A slow acetal gear has an 8 mm rod moulded on, which passes down through an ABS plate. The rod needs a bearing there. Two such places in each ball launcher make 24,000 bearings a year.
- Datum: the seat on the plate, z = 0, with the gear above.
- Hole in the plate: 11 across at the seat, narrowing by 0.6 degrees a side, 7.1 deep and open below.
- Rod: 8.0 across at the gear's face, with the same taper downward. A steel pin also centres the gear from above.
- The gear's face is 1.2 above the seat; it should run on the bearing with 0.2 of end play.
- Up to 20 rpm. Side load up to 35 N, 20 below the hole's lower end, for short moments.
- Light grease, no later service.

Acetal runs badly on itself and ABS wears, so the bearing is nylon 6, injection moulded.

The overhung load decides the length. Leaving the pin's help aside, with supports at both ends of an 8.1 mm bearing, the lower end takes 35 × 28.1/8.1 = 121 N. Spread over the lower 4 mm of an 8 mm rod that is about 4 MPa, fine at 20 rpm, and a shorter bush would raise it fast. So it fills the hole's whole 7.1 and adds a flange.

The flange is 1 thick and 13 across; the gear turns on it with the 0.2 left over. The bore is 8.2 at the top and tapers with the rod, so before pressing the play is 0.2 all the way down. The outside follows the hole's taper with 0.08 of press, and a chamfered tip finds the hole. If the plate gave nothing, the press would close the bore by about 0.09, and the nylon's swelling in room air by about 0.02 more. That leaves about 0.09 of play, and the rod still turns freely. Those tapers are also the mould's draft, so no face needs machining.

The part in FreeCAD (millimetres):

```python
"""Rod bush. Pressed in up to its flange at z = 0, on which the output gear runs."""

from math import radians, tan

import FreeCAD as App
import Part
from FreeCAD import Vector

DRAFT = 0.6  # degrees a side, on the bore and the outside
WALL = 2  # thickness of the plate
GEAR_FIRST = 2.8
END_PLAY = 0.2
ROD_RUN = 8.2
ROD_BOSS_H = 3.5
ROD_BUSH = 11
ROD_FLANGE = 13
ROD_FLANGE_T = 1
ROD_SEAT = GEAR_FIRST - END_PLAY - ROD_FLANGE_T


def lean(height, angle=DRAFT):
    return abs(height) * tan(radians(angle))


def peg(d, z0, z1, draft=DRAFT):
    """A boss or cored hole, d across at z0 and narrowing toward z1."""
    way = Vector(0, 0, 1 if z1 > z0 else -1)
    return Part.makeCone(d / 2, d / 2 - lean(z1 - z0, draft), abs(z1 - z0), Vector(0, 0, z0), way)


def lead_in(d, z, way, size=0.4):
    """Chamfers the mouth of a hole at z; way is +1 where the hole runs upward."""
    return peg(d + 2 * size, z, z + way * (size + 0.1), draft=45)


def turned(*points):
    """Revolves a profile of (radius, z) about z."""
    corners = [Vector(x, 0, z) for x, z in points]
    profile = Part.Face(Part.makePolygon(corners + corners[:1]))
    return profile.revolve(Vector(0, 0, 0), Vector(0, 0, 1), 360)


r, long = ROD_BUSH / 2 + 0.04, ROD_SEAT + WALL + ROD_BOSS_H
bush = turned((0, ROD_FLANGE_T), (ROD_FLANGE / 2, ROD_FLANGE_T), (ROD_FLANGE / 2, 0), (r, 0), (r - lean(long - 0.6), 0.6 - long), (r - 0.35, -long), (0, -long))
bush = bush.cut(peg(ROD_RUN, ROD_FLANGE_T, -long))
bush = bush.cut(lead_in(ROD_RUN, ROD_FLANGE_T, -1, 0.3))

result = bush.removeSplitter()
Part.show(result)
```
